We need the work deck of an enclosed dispensing machine. It hides the table's drive and catches slurry. It must come out forward with the table still in place, so that a technician can grease the drive.

Datum: machine centre line, y = 0 at the top edge of the control panel in front, z = 0 at the supporting faces.
- Two table supports fill x 93 to 109 on each side and travel over y 52 to 278. Their overhanging noses pass at z 4.5 and reach forward to y 19. Leave a finger 25 mm in front of them. Opening the hood cuts the table's drive.
- M3 threads at x ±56 and ±148, y 15; ±220, y 30 and 96; ±194, y 195; ±145, y 362; ±46, y 351.
- Posts of 25 mm at x ±184, y 341.
- Side walls at x ±228.5.
- A fixed rear deck begins at y 147.3 outside x ±200.7, at y 341.3 outside ±165.3 and at y 369.3 between. Its tongues, x 84.3 to 111.7, reach forward to y 338.3.

It is wiped with solvent and carries only a hand. 100 a year.

The deck has to leave forward while two supports stand through it, so its slots can't be closed. They are 28 mm wide, start at y 27, which leaves the finger its 25 mm in front of the supports' feet, and run out through the rear edge. In front of the noses it has no room: they pass 8 mm beyond the slot's end and can shear a finger that stands in it. Room for it there would take a slot from y -6, and the deck itself begins at y 5. So the finger depends on the hood's interlock, which must stop the table before a hand can reach in. No shape of the deck cures this, and the choice is the lead engineer's: accept the interlock as the finger's only protection here, or stop the table 33 mm sooner, with its noses at y 52 and 25 mm short of the slot's front end, and lose that much travel. The rear deck's tongues fill the slots' rear ends. The bites round the posts are open at the rear for the same reason.

I use 3 mm aluminium sheet, laser-cut flat. Its top lies at z 3, so the supports' noses clear it by 1.5 mm. The 14 M3 screws are countersunk, since slurry would collect round raised heads. At 3 mm the sheet takes the whole 1.7 mm cone and keeps a straight land under it.

The rear edge follows the rear deck with a 0.3 mm seam, and the sides end 0.2 mm inside the line of the walls' inner faces. Hands meet the edges, so they are brushed to a 0.2 mm break before powder coating.

The model, in build123d:

```python
"""Deck. Its slots are open behind, so that it draws out forward from under the platen and lays the Y axis bare for greasing and cleaning. Here z counts from the bench: the brief's z = 0 lies at 187."""

import math
from build123d import *

Y = Vector(0, 1, 0)
Z = Vector(0, 0, 1)
SIDES = (-1, 1)
HIGH = (Align.CENTER, Align.CENTER, Align.MAX)
CLEAR = {3: 3.4, 4: 4.5, 5: 5.5, 6: 6.6, 8: 9}
SUNK_HEAD = 2.24
WIDTH = 460
DECK_Z = 190
SHEET, GAP = 1.5, 0.2  # the side walls' thickness, and the gap to the line of their inner faces
EDGE_BREAK = 0.2  # on the cut edges of the case that a hand meets; the large sheets are brushed
HALF = WIDTH / 2
INSIDE = HALF - SHEET
DECK_T, DECK_FRONT = 3, 5
DECK_UNDER = DECK_Z - DECK_T
SLOT_X, SLOT_W, SLOT_FROM, SLOT_TO = 98, 28, 27, 338
SEAM_FRONT = 147
SEAM_X = 200.4
SEAM_IN = 165
SEAM_BACK = 369
POST_D = 25
POST_X = 184
POST_YS = (341, 396)
POSTS = [(s * POST_X, y) for s in SIDES for y in POST_YS]  # two on each side; the deck meets only the front ones, at y 341
DECK_SPACERS = [(s * x, y) for s in SIDES for x, y in ((194, 195), (145, 362), (46, 351))]
DECK_FRONT_SCREWS = [(s * x, 15) for s in SIDES for x in (56, 148)]
DECK_SIDE_X, DECK_SIDE_YS = 220, (30, 96)


def at_z(points, z):
    return [(x, y, z) for x, y in points]


def facing(points, out):
    """Places at the points whose z looks out of the work."""
    return [Plane(Vector(p), z_dir=out).location for p in points]


def drilled(points, out, d, depth):
    with Locations(*facing(points, out)):
        Cylinder(d / 2, depth, align=HIGH, mode=Mode.SUBTRACT)


def coned(points, out, d, mouth):
    with Locations(*facing(points, out)):
        Cone(d / 2, mouth / 2, (mouth - d) / 2, align=HIGH, mode=Mode.SUBTRACT)


def countersunk(points, out, m, depth):
    drilled(points, out, CLEAR[m], depth)
    coned(points, out, CLEAR[m], SUNK_HEAD * m)


def slotted(points, out, along, d, length, depth):
    with BuildSketch(*[Plane(Vector(p), along, out) for p in points]) as slots:
        SlotCenterToCenter(length, d)
    extrude(slots.sketch, depth, dir=-out, mode=Mode.SUBTRACT)


def outline(plane, corners):
    """A sketch through the corners; a third number rounds that corner."""
    with BuildSketch() as shape:
        with BuildLine():
            Polyline(*[c[:2] for c in corners], close=True)
        make_face()
        for x, y, r in (c for c in corners if len(c) > 2):
            fillet(shape.vertices().sort_by_distance((x, y, 0))[0], r)
    return plane * shape.sketch


def prism(plane, corners, amount, mode=Mode.ADD):
    extrude(outline(plane, corners), amount, dir=plane.z_dir, mode=mode)


def both_sides(half):
    """The corners of a symmetric outline from those of its right half."""
    return half + [(-c[0], *c[1:]) for c in half[::-1] if c[0]]


def break_edges(panel, t, size):
    """Chamfers a sheet's outline and openings on both faces; round holes keep their edges for clinch nuts and screws."""
    if size:
        cut_faces = panel.faces().filter_by(lambda face: 2 * face.area < t * sum(edge.length for edge in face.edges()))
        rims = {edge: face for face in cut_faces for edge in face.edges() if not edge.is_closed}
        corners = [(edge, Plane(edge @ 0, skin.normal_at(edge @ 0) + rims[edge].normal_at(edge @ 0), edge % 0))
                   for skin in panel.faces() if skin not in cut_faces for edge in skin.edges() if edge in rims]
        with BuildSketch() as section:
            Rectangle(size * math.sqrt(2), 2 * size)
        add([sweep(across * section.sketch, edge, mode=Mode.PRIVATE) for edge, across in corners], mode=Mode.SUBTRACT)


def deck_seam(gap=0):
    """The right half of the deck's rear edge, or of the rear deck's front edge that gap behind it."""
    outer, inner = SLOT_X + SLOT_W / 2 - gap, SLOT_X - SLOT_W / 2 + gap
    corners = [(INSIDE - GAP, SEAM_FRONT), (SEAM_X + gap, SEAM_FRONT), (SEAM_X + gap, POST_YS[0]), (SEAM_IN + gap, POST_YS[0]), (SEAM_IN + gap, SEAM_BACK),
               (outer, SEAM_BACK), (outer, SLOT_TO), (inner, SLOT_TO), (inner, SEAM_BACK)]
    return [(x, y + gap) for x, y in corners]


edge_break = EDGE_BREAK

with BuildPart() as deck:
    prism(Plane.XY.offset(DECK_UNDER), both_sides([(INSIDE - GAP, DECK_FRONT, 1), *deck_seam()]), DECK_T)
    slotted([(s * SLOT_X, (SLOT_FROM + SEAM_BACK) / 2, DECK_Z) for s in SIDES], Z, Y, SLOT_W, SEAM_BACK - SLOT_FROM - SLOT_W, DECK_T)
    drilled(at_z(POSTS[::2], DECK_Z), Z, POST_D + 1, DECK_T)
    countersunk(at_z(DECK_SPACERS + DECK_FRONT_SCREWS + [(s * DECK_SIDE_X, y) for s in SIDES for y in DECK_SIDE_YS], DECK_Z), Z, 3, DECK_T)
    break_edges(deck, DECK_T, edge_break)

result = deck.part
```
